Inside a slide stainer, water valves and the mains supply share the space between a round basin and the housing. Design the barrier between them, for 150 machines a year. Radii are from the machine's axis, heights from the floor plate.

1. The barrier stands upright on a radial line.
2. At the floor the free space runs from radius 299.8 to 339.4 mm; at 107 mm height, from 305.4 to 334.1 mm. Both neighbours lean 3°. The basin's side is carried down to the floor in these figures: its rounded bottom ends 8 mm above the floor, and the space runs on beneath it.
3. The basin's rim closes the space above 115 mm, but only out to radius 316 mm. Outside it the space is open up to the housing's underside, which rises from 120 mm at the rim's edge to 124.5 mm at radius 320 mm.
4. The floor has two M4 threads at radii 310 and 329 mm, 10 mm from the barrier's plane on the mains side.
5. It must stop spray and drips of water with traces of solvent. It carries no load.
6. The basin and the housing are lowered past it at assembly and must not catch on it.

Spray has to be stopped, not pressure, so the barrier can stand clear of its neighbours. I leave 1 to 2 mm at each side, which lets basin and housing come down past it without rubbing.

The top is stepped to follow the rim and the housing. A level top at 107 mm would leave 8 mm open under the rim, and 17.5 mm under the housing outside the rim, so spray could pass over it to the mains side. The upright therefore reaches 113 mm out to radius 318 mm, which is 2 mm below the rim and 2 mm outside its edge, and 122.5 mm from there on, 2 mm below the housing. At radius 318 mm the housing's underside is only 122.3 mm up, so the step's corner is cut off by 2.5 mm at 45°. Close to its outer wall the underside rises a little more, and the gap there grows to 4.5 mm.

Water on the floor plate can also run past the barrier under the basin. It drains at the plate's open edge, and the power supply stands 22 mm above the plate.

It is one piece of 1.5 mm stainless steel 304, laser-cut and bent once. The upright is 113 mm high under the rim, 122.5 mm high outside it, and 36 mm wide at the floor. Above 9 mm both edges lean in by 3° to follow the basin and the housing. Below that they stay straight, so the bend runs over a constant width.

The foot turns towards the mains side, where the threads are, and has two 4.5 mm holes. The inside bend radius equals the sheet's thickness. The top corners are rounded to 2 mm for the fitter's hands.

CAD program (OpenSCAD, mm):

```openscad
// Splash wall.

$fn = 96;
eps = 0.01;

CLEAR_4 = 4.5;  // clearance hole for M4

DRAFT = 3;
FOOT_H = 20;
CHASSIS_T = 4;
FLOOR_Z = FOOT_H + CHASSIS_T;
SPLASH_R = [301.5, 337.5];
SPLASH_TOP = 146.5;
RIM_TOP = 137;  // the lower top, under the basin's rim
STEP_R = 318;  // 2 mm outside the rim
STEP_CUT = 2.5;  // clears the slope of the housing's underside
SPLASH_T = 1.5;
SPLASH_SCREWS = [[310, 10], [329, 10]];
FLANGE_Y = 16;
CORNER_R = 2;

r0 = SPLASH_R[0];
r1 = SPLASH_R[1];
t = SPLASH_T;
height = SPLASH_TOP - FLOOR_Z;
rim_height = RIM_TOP - FLOOR_Z;
knee = 6 * t;
function lean(z) = (z - knee) * tan(DRAFT);

function arc(c, r, a0, a1, n = 24) =
    [for (i = [0:n]) let (a = a0 + (a1 - a0) * i / n) c + r * [cos(a), sin(a)]];

// The section of the sheet, t thick, bent to the inside radius r.
module strip(length, height, t, r) {
    c = [r + t / 2, r + t];
    polygon(concat(
        [[length, t], [length, 0]],
        arc(c, r + t, 270, 180),
        [[-t / 2, height], [t / 2, height]],
        arc(c, r, 180, 270)
    ));
}

// The leaning sides, which meet the full width at the knee, and the stepped top with its rounded corners.
module outline() {
    flare = 2 * knee * tan(DRAFT);
    offset(r = CORNER_R) offset(delta = -CORNER_R)
        polygon([
            [r0 - flare, -knee],
            [r1 + flare, -knee],
            [r1 - lean(height), height],
            [STEP_R + STEP_CUT, height],
            [STEP_R, height - STEP_CUT],
            [STEP_R, rim_height],
            [r0 + lean(rim_height), rim_height]
        ]);
}

difference() {
    intersection() {
        translate([r0, 0, 0])
            rotate([90, 0, 90])
                linear_extrude(height = r1 - r0)
                    strip(FLANGE_Y, height + eps, t, t);
        rotate([90, 0, 0])
            linear_extrude(height = 40, center = true)
                outline();
    }
    for (p = SPLASH_SCREWS)
        translate([p[0], p[1], -eps])
            cylinder(h = t + 2 * eps, d = CLEAR_4);
}
```
